Two of these posts hold a forklift's load backrest, a steel grid 65 mm deep that spans heights from 660 to 1,190 mm and is flush with the fork faces. Each stands at an end of the 20 mm thick fork board, 307 mm from the middle, where three M10 threads lie 45 mm behind the fork face at heights of 250, 370 and 490. A post takes 2.1 kN backwards, at worst at the grid's top; everything moves 50 mm sideways between leg tracks whose tops are at 210 mm and whose inner edges lie 367 from the middle, and 200 posts are needed a year.

The post is a cantilever that bends fore and aft, so I set flat plate on edge: 10 mm S355, lasered, 65 mm deep like the grid.

The worst section is at the top screw. 2.1 kN at the grid's top acts 700 mm above it, which gives 1.5 kN m. With the hole taken out, that is about 250 MPa against a yield of 355.

The three screws stand 240 mm apart from first to last. The load at the grid's top puts some 7.9 kN of shear on the uppermost. Their holes are 11 mm, so the grid can be set true to the forks.

The foot ends at 230 mm. Fully shifted, the post's outer side is right over the track's edge, so it must stay above it, and 20 mm are left. Below 330 mm the front edge slants back, since no load leans there.

CAD program (build123d, mm):

```python
"""Backrest post. y runs forward from the truck's tail, with the fork faces at 1327; z is the height above the ground; x starts at the post's own flat side, not at the truck's middle."""

import math
from build123d import *

CUT = Mode.SUBTRACT
CLEAR = {3: 3.4, 4: 4.5, 5: 5.5, 6: 6.6, 8: 9, 10: 11, 12: 13.5, 16: 17.5}
BOARD_Y = 1272
BOARD_T = 20
FORK_T = 35
FORK_FACE = BOARD_Y + BOARD_T + FORK_T
BACKREST_Z = (660, 1190)
BACKREST_T = 8
BACKREST_R = 15
BACKREST_POST = (10, 65)
BACKREST_FOOT = 230
BACKREST_Y = FORK_FACE - BACKREST_POST[1]
BACKREST_BOLTS = [(BOARD_Y + BOARD_T / 2, z) for z in (250, 370, 490)]


def run_of(corners, closed):
    """Lines and arcs through corners; a corner (u, v, r) is rounded."""
    points, ends, arcs = [Vector(*c[:2]) for c in corners], [], []
    for k, (corner, p) in enumerate(zip(corners, points)):
        if len(corner) < 3 or not corner[2]:
            ends.append((p, p))
            arcs.append([])
            continue
        a, b = (points[k - 1] - p).normalized(), (points[(k + 1) % len(points)] - p).normalized()
        half = math.radians(a.get_angle(b)) / 2
        back, middle = corner[2] / math.tan(half), corner[2] / math.sin(half) - corner[2]
        ends.append((p + a * back, p + b * back))
        arcs.append([Edge.make_three_point_arc(p + a * back, p + (a + b).normalized() * middle, p + b * back)])
    edges = []
    for k in range(len(points) - (not closed)):
        start, end = ends[k][1], ends[(k + 1) % len(points)][0]
        edges += arcs[k] + ([Edge.make_line(start, end)] if (end - start).length > 1e-6 else [])
    return edges


def outline(*corners, mode=Mode.ADD):
    add(Face(Wire(run_of(corners, True))), mode=mode)


def holes(d, *points):
    with Locations(*points):
        Circle(d / 2, mode=CUT)


with BuildPart() as post:
    with BuildSketch(Plane.YZ):
        top = BACKREST_Z[1]
        outline((BACKREST_Y, BACKREST_FOOT, 10), (BACKREST_Y + 40, BACKREST_FOOT, 10), (FORK_FACE, BACKREST_FOOT + 100, 30), (FORK_FACE, top, BACKREST_R + BACKREST_T), (BACKREST_Y, top))
        holes(CLEAR[10], *BACKREST_BOLTS)
    extrude(amount=BACKREST_POST[0])

result = post.part
```
